A reach truck's overhead guard needs a roof that stops falling goods, passes ISO 6055 with no opening wider than 150 mm, and still lets the driver watch forks 7.5 m up. Measured back from its front edge and sideways from the centreline, the frame it joins runs 596 mm out on both sides, turns corners of 120 mm radius centred 394 mm back and 476 mm out, and closes in a rear arc of 1,568 mm radius, 594 mm back at its middle; the driver's head is about 374 mm back and 215 mm toward the seat side. Pairs of M5 screws hold a work lamp (432 and 476 back, 398 away from the seat side), a camera (514 back, 134 and 206 away), a beacon (541 back, 64 and 136 toward it) and a spot lamp (549 back, 42 away and 2 toward). One hundred a year.

Straight parallel bars would cross the driver's line of sight. I let eleven bars fan out from a point above his head, so he looks along the gaps between them whichever way the forks stand.

Welding that many bars at different angles needs a jig and a lot of seams. One 20 mm S355 plate, cut by laser, gives bars, rim and hub in a single piece with no joints to fail under a falling load. Each bar is 24 mm wide and 20 mm deep. The angles between them are closer where the bars run long, which keeps every opening under 150 mm.

A solid tongue, 96 mm wide, runs from the hub to the rear rim and ties the fan's root to the frame. The rim is left wide at the back for the lamps' and camera's M5 threads. The corners round the hub and the tongue are rounded to 5 mm, but 21 corners where the bars run into the front and side rims are still drawn sharp, and a falling load can start a crack there. They need the same 5 mm radius before the plate is cut. The cut edges are chamfered before painting. The drop test is still to be done.

The part in OpenSCAD (millimetres):

```openscad
/*
Roof grille. Bars that fan out from above the driver's head, so that he sees the forks between them.

The front edge lies at x = -44 and x runs back; y = 0 is the centreline and +y the seat side; z is the height above the ground.
*/

$fn = 96;

corner_x = 350;
corner_y = 476;
sweep = 18;
land = 30;
rear_r = (corner_y - land * cos(sweep)) / sin(sweep);
rear_x = corner_x + land * sin(sweep) - rear_r * cos(sweep);
post_r = 120;
roof_top = 2100;
grille_t = 20;
roof_hub = [330, 215];
roof_bar = 24;
roof_fan = [98, 119, 141, 165, 189, 210, 227, 240, 250, 260, 270];  // no opening is over 150 wide, to ISO 6055
bar_fillet = 5;
front = -44;

work_lamp_at = [410, -440];
camera_at = [470, -170];
beacon_at = [497, 100];
spot_at = [505, -20];

// screw holes of the bought units
screw_d = 5;
small_feet = [[-36, 0], [36, 0]];
lamp_feet = [[-22, 0], [22, 0]];
work_lamp_feet = [[-22, 42], [22, 42]];

// A polygon's corners; a third number rounds that corner.
opening_corners = [
    [-15, -560, 30], [330, -560], [380, -330, 60], [435, -250, 60],
    [452, 100, 200], [440, 400, 60], [380, 560, 40], [-15, 560, 30]
];

function xy(c) = [c[0], c[1]];
function unit(v) = v / norm(v);

function arc(centre, r, from, to, steps = 24) =
    [for (i = [0:steps])
        let (a = from + (to - from) * i / steps)
        centre + r * [cos(a), sin(a)]];

function rounded(before, p, after, r) =
    let (
        u = unit(before - p),
        v = unit(after - p),
        half = acos(u * v) / 2,
        centre = p + unit(u + v) * r / sin(half),
        start = p + u * r / tan(half) - centre,
        from = atan2(start[1], start[0]),
        turn = sign(cross(p - before, after - p)) * (180 - 2 * half)
    )
    arc(centre, r, from, from + turn);

module outline(corners) {
    n = len(corners);
    polygon([
        for (i = [0:n - 1])
            let (c = corners[i])
            each len(c) > 2
                ? rounded(xy(corners[(i + n - 1) % n]), xy(c), xy(corners[(i + 1) % n]), c[2])
                : [c]
    ]);
}

// The body's plan at a corner radius, from x = front to the tail.
module plan(r, front = 0) {
    polygon(concat(
        [[front, corner_y + r]],
        arc([corner_x, corner_y], r, 90, sweep, 48),
        arc([rear_x, 0], rear_r + r, sweep, -sweep, 96),
        arc([corner_x, -corner_y], r, -sweep, -90, 48),
        [[front, -corner_y - r]]
    ));
}

// The fan of bars, with the stretches of rim that it is filleted into.
module bars() {
    offset(r = -bar_fillet) offset(delta = bar_fillet) {
        translate(roof_hub) {
            for (angle = roof_fan)
                rotate(angle)
                    translate([0, -roof_bar / 2])
                        square([2 * corner_y, roof_bar]);
            translate([0, -2 * roof_bar])
                square([corner_x, 4 * roof_bar]);
        }
        difference() {
            union() {
                translate([400, 150]) square([100, 130]);
                translate([330, -600]) square([100, 200]);
            }
            outline(opening_corners);
        }
    }
}

module openings() {
    difference() {
        outline(opening_corners);
        bars();
    }
}

module screws(place, feet, turn = 0) {
    translate(place)
        rotate(turn)
            for (f = feet)
                translate(f) circle(d = screw_d);
}

translate([0, 0, roof_top - grille_t])
    linear_extrude(height = grille_t)
        difference() {
            plan(post_r, front);
            openings();
            screws(work_lamp_at, work_lamp_feet);
            screws(camera_at, small_feet, 90);
            screws(beacon_at, small_feet, 90);
            screws(spot_at, lamp_feet, 90);
        }
```
